This part encloses a vibratory feeder bowl for small plugs 2.4 mm thick and 20 mm long, which climb a spiral track inside and leave through it in a single layer. Heights count from the underside of the 3 mm floor disc, whose radius is 123 mm, and angles run anticlockwise from the right, seen from above: a 2 mm exit track passes through from 180° to 215° with its top at 94 mm, and rejected plugs come back from an outer pan, whose floor has its top at 42 mm, between 40° and 65°, along a guide 10 mm high. The spiral, the pan and the exit track hang on this part, which twists 0.2° each way at 50 Hz; 120 are needed a year.

A round shell with two windows is quickest made flat: laser cut from 2 mm stainless sheet, windows included, then rolled and TIG welded at one seam. The seam is at the rear, at 90°, away from both windows. Stainless suits the welding of spiral, pan and tracks to it.

The inside radius of 123 mm fits round the floor disc. The wall is 134 mm high, so it stands 40 mm above the exit track and keeps jumping plugs in.

The exit window reaches from 92 to 97.3 mm. The track fills its lowest 2 mm and leaves 3.3 mm above it. One plug of 2.4 mm passes; two on top of each other measure 4.8 mm, and the upper one is wiped off.

The return window starts level with the pan's floor and is 12 mm high, which clears the 10 mm guide. Its 25° make an opening about 54 mm long, ample for a 20 mm plug.

The model, in build123d:

```python
"""Bowl wall. Its exit passes one layer of plugs; those that ride on others are wiped off.
Heights here count from 178 below the underside of the floor disc, which lies at FLOOR_Z."""

from build123d import *

UP = (0, 0, 1)
CUT = Mode.SUBTRACT


def sketch(corners, plane=Plane.XY):
    """A closed outline through (u, v) or (u, v, radius) corners."""
    with BuildSketch() as outline:
        Polygon(*[c[:2] for c in corners], align=None)
        for u, v, radius in [c for c in corners if len(c) > 2 and c[2]]:
            fillet(outline.vertices().sort_by_distance((u, v, 0))[0], radius)
    return plane * outline.sketch


def sector(r0, r1, z0, z1, start, end, mode=Mode.ADD, x=0):
    """About an upright axis through x."""
    revolve(Pos(x, 0, 0) * sketch(rectangle(r0, r1, z0, z1), Plane.XZ.rotated((0, 0, start))), Axis((x, 0, 0), UP), end - start, mode=mode)


def rectangle(u0, u1, v0, v1, radius=0):
    return [(u0, v0, radius), (u1, v0, radius), (u1, v1, radius), (u0, v1, radius)]


WALL_R = 125
WALL_T = 2
FLOOR_Z = 178
SEAM = (90.05, 449.95)
RIM_TOP, EXIT_Z = 312, 272
EXIT_ARC, EXIT_GAP, RETURN_ARC = (180, 215), 3.3, (40, 65)
PAN_Z = 218

with BuildPart() as wall:
    sector(WALL_R - WALL_T, WALL_R, FLOOR_Z, RIM_TOP, *SEAM)
    sector(WALL_R - 5, WALL_R + 5, EXIT_Z - WALL_T, EXIT_Z + EXIT_GAP, *EXIT_ARC, CUT)
    sector(WALL_R - 5, WALL_R + 5, PAN_Z + WALL_T, PAN_Z + 14, *RETURN_ARC, CUT)

result = wall.part
```
